- Needed: 200,000 a year, for a small indoor quadcopter. It covers electronics that reach z 15.5 and keeps four motors in their seats, and must come off for repair.
- Datum: centre of the cage's underside, 1.3 above the floor on which the feet stand, z up, nose toward -y. Sizes in mm.
- Lower frame: meets it at z 9.4. Its tray is about 32 wide, y -25.5 to 21.5, with 4.8 wide arms on the diagonals to 7.85 round pods.
- Motors: 6.0 cans at (±22.5, ±22.5), front faces at z 20, each with a 2.2 central boss.
- Catches: two barbs outboard of each motor in x, 3.15 over the pair, reaching 4.65 from its axis, undersides at z 5.55.
- Openings: 7.0 lamp bezel at x 0, z 8.4; charge socket 7.5 wide at x -6.75, top z 12.65; switch 6.7 wide at x 6.75, top z 11.6; both at the tail. Each sits on a tab of the flight board, 9.3 wide (2.1 to 11.4 from the centre in x), which lies on the tray's wall from z 9.4 to 10.2 and reaches y 21.3.
- Above: propeller hubs start at z 21.3, blades at z 23.7.
- An inverted fall pushes each motor up with 3 to 4 N.

The canopy has to hold motors and still open, so it snaps on. I mould it in polypropylene, which can flex at the catches.

A sleeve drops over each can, its bore narrowing from 6.38 to 6.16 mm. The cap closes at z 20.15, 0.15 mm above the motor, with a 3.0 mm hole for the boss. The sleeves end at z 20.85, which leaves 0.45 mm under the hubs.

Outside each sleeve hangs a strap with a window for the barbs. Its crossbar sits 0.15 mm under them and hooks by about 0.55 mm. The legs are 4 mm long and 0.9 mm thick at the root, so snapping strains them by 1.5 x 0.9 x 0.55 / 4² = 4.6%, acceptable for occasional opening.

The shell is about 0.9 mm thick, and its crown is domed. The sleeve slots, strap windows and tail notches all open along z, so a straight-pull mould makes the piece without slides.

The model, in build123d:

```python
"""Canopy."""

import functools
import math
from build123d import *

ROTOR = 22.5  # rotor axes from the centre, in x and in y
SEAM = 9.4  # where the canopy meets the lower frame
WALL = 0.9
DRAFT = 1
TRAY_DRAFT = 0.6
SHUT_OFF = 3  # where steel closes on steel
ROTOR_S = ROTOR * math.sqrt(2)  # rotor axes along the diagonal
TAIL = 21.5
CHEEKS = [(7.2, -21, 3), (14.6, -15.9, 5), (16.3, -8.5, 15), (13.7, 10, 30), (13.1, TAIL, 1.6)]
DECK = [(0, -26.3, 8), (7.5, -22.8, 1.4), (11.1, -9, 6), (11.6, 5.4, 1.4), (6, 12.5, 1.4)]
ROOF_Z, ROOF_R, ROOF_EDGE_R = 17.6, 130, 1.0
DECK_Z, DECK_R, DECK_Y, DECK_EDGE_R = 19.0, 120, -8, 0.7
TIER_STEP, TIER_DRAFT = 0.3, 12
TIERS = [  # the chevrons and the two hexagons on the deck, from the lowest up
    [(0, -23.1, 0), (6.6, -20.6, 0), (8.7, -10, 0), (8.6, 3.6, 0), (4.6, 5.2, 0)],
    [(0, -21.1, 0), (6.8, -18.5, 0), (7.2, -16, 0), (4, -11, 0)],
    [(0, -19.5, 0), (6.7, -16.9, 0), (7.8, -11.5, 0), (7.8, -3.6, 0), (4, 3.3, 0)],
    [(0, -17.6, 0), (5.9, -15.2, 0), (6.6, -4, 0), (3.4, 2, 0)],
]
SIDE_PANEL, PANEL_STEP = [(9.3, -9), (10.2, -9), (10.7, 4.6), (9.3, 3.6)], 0.2  # on each side of the hexagons
TAIL_PANEL = [(7.2, 7, 0), (7.4, 14, 0), (8.7, 20.2, 0)]
FLUTES, FLUTE_DEEP = [(0, 3.6), (-5.4, 2.4), (5.4, 2.4)], 0.3  # down the nose: x, width
FIN_X, FIN_T = 12.6, 1.15
FIN = [(17, SEAM), (25.6, SEAM), (25.4, 16.4), (21.5, 17.5), (17, 16.6)]  # y, z
CREST_X, CREST_T = 2.9, 0.9
CREST = [(9, 17), (20.9, 17), (20.6, 18.3), (19, 18.3)]  # y, z
LAMP_Z = 8.4
BEZEL_D = 7.0
BEZEL_Y = -25.7
BEZEL_GAP = 0.15
ARM_W = 4.8
ARM_TOP = 11.8
ARM_ROOT = 16
ARM_EDGE_R = 1.2
POD_D, POD_TOP, SLEEVE_D_TOP = 7.85, 20.85, 7.6
SLEEVE_BORE_LOW, SLEEVE_BORE_TOP, CAP_HOLE, CAP_PLAY = 6.38, 6.16, 3.0, 0.15
SLOT_W, SLOT_Z, SLOT_FLOOR = 2.4, 14.0, 2.75  # the sleeve's windows
STRAP_W, STRAP_GAP, STRAP_IN, STRAP_OUT = 5.3, 3.35, 4.1, 4.9  # from the rotor's axis
STRAP_LOW, STRAP_BAR, STRAP_TOP = 4.2, 5.4, 12.0
MOTOR_Z = 20.0  # its front face
BOARD_T = 0.8
BOARD_TOP = SEAM + BOARD_T
SWITCH_AT = (6.75, 18.9)
CHARGE_AT = (-6.75, 18.7)
TAIL_NOTCHES = [(SWITCH_AT[0], 9.4, BOARD_TOP + 1.7), (CHARGE_AT[0], 9.4, BOARD_TOP + 2.8)]  # x, width, top
ON_FLOOR = (Align.CENTER, Align.CENTER, Align.MIN)


def lean(height, angle):
    return height * math.tan(math.radians(angle))


def at(z, plan, down=False):
    """The faces of a plan at a height, looking up or down."""
    faces = [face if face.normal_at().Z > 0 else -face for face in plan.faces()]
    return [Pos(Z=z) * (-face if down else face) for face in faces]


def outline(half, inset=0.0):
    """A plan that is symmetric in x, from the corners of its right half."""
    corners = half + [(-x, y, r) for x, y, r in reversed(half) if x]
    with BuildSketch() as plan:
        Polygon(*[(x, y) for x, y, _ in corners], align=None)
        for x, y, r in corners:
            if r:
                fillet(plan.vertices().sort_by_distance((x, y, 0))[0], r)
        if inset:
            offset(amount=-inset, kind=Kind.INTERSECTION)
    return plan.sketch


def strip(x0, x1, width, turn=0.0, origin=(0, 0)):
    """A rectangle from x0 to x1, turned about an origin."""
    with BuildSketch() as plan:
        with Locations(Pos(*origin) * Rot(Z=turn) * Pos((x0 + x1) / 2, 0)):
            Rectangle(abs(x1 - x0), width)
    return plan.sketch


def four_corners(corner):
    """What is drawn at the rear right, at all four corners."""
    pair = [corner, corner.mirror(Plane.YZ)]
    return pair + [one.mirror(Plane.XZ) for one in pair]


def roof(z):
    """All that lies under the shoulders' crown, whose ridge is at z."""
    return Solid.make_cylinder(ROOF_R, 80, Plane((0, -40, z - ROOF_R), x_dir=(0, 0, -1), z_dir=(0, 1, 0)))


def dome(z):
    """All that lies under the deck's crown, whose top is at z."""
    return Solid.make_sphere(DECK_R, Plane((0, DECK_Y, z - DECK_R), x_dir=(0, 0, -1), z_dir=(1, 0, 0)))


def crowned(plan, z, draft, crown, edge=0.0):
    with BuildPart() as block:
        extrude(at(z, plan), POD_TOP - z, taper=draft)
        add(crown, mode=Mode.INTERSECT)
        if edge:
            fillet(block.faces().sort_by(Axis.Z)[-1].edges(), edge)
    return block.part


def canopy_hull(wall=0.0):
    """Shoulders, deck and tiers; with a wall, the room inside them."""
    with BuildPart() as hull:
        add(crowned(outline(CHEEKS, wall), SEAM, DRAFT, roof(ROOF_Z - wall), 0 if wall else ROOF_EDGE_R))
        add(crowned(outline(DECK, wall and wall + FLUTE_DEEP / 2), SEAM, DRAFT, dome(DECK_Z - wall), 0 if wall else DECK_EDGE_R))
        for k, tier in enumerate(TIERS, 1):
            if not wall or k % 2:
                add(crowned(outline(tier, wall), ROOF_Z - 0.5 - wall, TIER_DRAFT, dome(DECK_Z + k * TIER_STEP - wall)))
    return hull.part


def sleeve_slots():
    """Two grooves from above break into the sleeve's bore and show the motor."""
    deep = POD_TOP + 0.5 - SLOT_Z
    with BuildPart() as slots:
        for turn in (90, 270):
            extrude(at(POD_TOP + 0.5, strip(SLOT_FLOOR - lean(deep, SHUT_OFF), 5, SLOT_W + lean(deep, SHUT_OFF), turn, (ROTOR, ROTOR)), down=True), deep, taper=SHUT_OFF)
    return slots.part


def strap_window():
    with BuildPart() as window:
        at_seam = STRAP_GAP + 2 * lean(SEAM - STRAP_BAR, SHUT_OFF)
        for z, width in ((STRAP_BAR, STRAP_GAP), (SEAM, at_seam), (STRAP_TOP + 0.5, at_seam + 2 * lean(STRAP_TOP + 0.5 - SEAM, DRAFT))):
            with BuildSketch(Plane.XY.offset(z)):
                add(strip(2.2, 7, width, origin=(ROTOR, ROTOR)))
        loft(ruled=True)
    return window.part


def upper_pod():
    """Sleeve, arm and snap strap at the rear right."""
    with BuildPart() as strap:
        extrude(at(SEAM, strip(2.4, STRAP_OUT + 0.05, STRAP_W, origin=(ROTOR, ROTOR))), STRAP_TOP - SEAM, taper=DRAFT)
        chamfer(strap.edges().group_by(Axis.Z)[-1].sort_by(Axis.X)[-1], 0.8)
        extrude(at(SEAM, strip(STRAP_IN - 0.05, STRAP_OUT + 0.05, STRAP_W, origin=(ROTOR, ROTOR)), down=True), SEAM - STRAP_LOW, taper=TRAY_DRAFT)
        add(strap_window(), mode=Mode.SUBTRACT)
    with BuildPart() as pod:
        extrude(at(SEAM, strip(ARM_ROOT, ROTOR_S, ARM_W, 45)), ARM_TOP - SEAM, taper=DRAFT)
        fillet(pod.edges().group_by(Axis.Z)[-1].sort_by(SortBy.LENGTH)[-2:], ARM_EDGE_R)
        with Locations((ROTOR, ROTOR, SEAM)):
            Cone(POD_D / 2, SLEEVE_D_TOP / 2, POD_TOP - SEAM, align=ON_FLOOR)
        fillet(pod.edges().group_by(Axis.Z)[-1], 0.6)
        add(strap.part)
    return pod.part


def upper_pod_room():
    with BuildPart() as bore:
        with BuildSketch(Plane.XZ):
            Polygon((0, SEAM), (SLEEVE_BORE_LOW / 2, SEAM), (SLEEVE_BORE_TOP / 2, MOTOR_Z + CAP_PLAY), (CAP_HOLE / 2, MOTOR_Z + CAP_PLAY), (CAP_HOLE / 2 - 0.03, POD_TOP), (0, POD_TOP), align=None)
        revolve(axis=Axis.Z)
    with BuildPart() as room:
        extrude(at(SEAM, strip(ARM_ROOT - 1, ROTOR_S, ARM_W - 2 * WALL + 0.1, 45)), ARM_TOP - SEAM - WALL, taper=DRAFT)
        add(Pos(ROTOR, ROTOR) * bore.part)
        add(sleeve_slots())
    return room.part


def canopy_notches():
    """The arch over the lamp's bezel, and the ways to the switch and the charge socket."""
    with BuildPart() as notches:
        with BuildSketch(Plane.XZ.offset(-BEZEL_Y + 0.8)):
            with Locations((0, LAMP_Z)):
                Circle(BEZEL_D / 2 + BEZEL_GAP)
        extrude(amount=-3.6)
        for x, width, top in TAIL_NOTCHES:
            extrude(at(SEAM - 0.5, strip(TAIL - 2, TAIL + 1.2, width + 0.5, 90, (x, 0))), top - SEAM + 0.5, taper=SHUT_OFF)
    return notches.part


def blade_of(profile, x, thick):
    """A fin along y, thinner toward its top."""
    low, high = min(z for _, z in profile), max(z for _, z in profile)
    with BuildPart() as fin:
        with BuildSketch(Plane.YZ.offset(x)):
            Polygon(*profile, align=None)
        extrude(amount=thick, both=True)
        extrude(at(low, strip(0, 2 * TAIL, thick, 90, (x, 0))), high - low + 0.1, taper=DRAFT, mode=Mode.INTERSECT)
    return [fin.part, fin.part.mirror(Plane.YZ)]


@functools.cache
def make_canopy():
    with BuildPart() as flutes:
        for x, width in FLUTES:
            extrude(at(POD_TOP, strip(21, 28, width + 0.2, -90, (x, 0)), down=True), POD_TOP - SEAM + 0.5, taper=DRAFT)
        extrude(at(SEAM - 1, outline(DECK, FLUTE_DEEP - lean(1, DRAFT))), POD_TOP, taper=DRAFT, mode=Mode.SUBTRACT)
    with BuildSketch() as panel:
        Polygon(*SIDE_PANEL, align=None)
    side_panel = crowned(panel.sketch, ROOF_Z - 0.5, DRAFT, dome(DECK_Z + PANEL_STEP))
    with BuildPart() as canopy:
        add(canopy_hull())
        add(flutes.part, mode=Mode.SUBTRACT)
        add(crowned(outline(TAIL_PANEL), ROOF_Z - 1, TIER_DRAFT, roof(ROOF_Z + PANEL_STEP)))
        add([side_panel, side_panel.mirror(Plane.YZ)])
        add(blade_of(FIN, FIN_X, FIN_T))
        add(blade_of(CREST, CREST_X, CREST_T))
        add(four_corners(upper_pod()))
        add(canopy_hull(WALL), mode=Mode.SUBTRACT)
        add(four_corners(upper_pod_room()), mode=Mode.SUBTRACT)
        add(canopy_notches(), mode=Mode.SUBTRACT)
    return canopy.part


result = make_canopy()
```
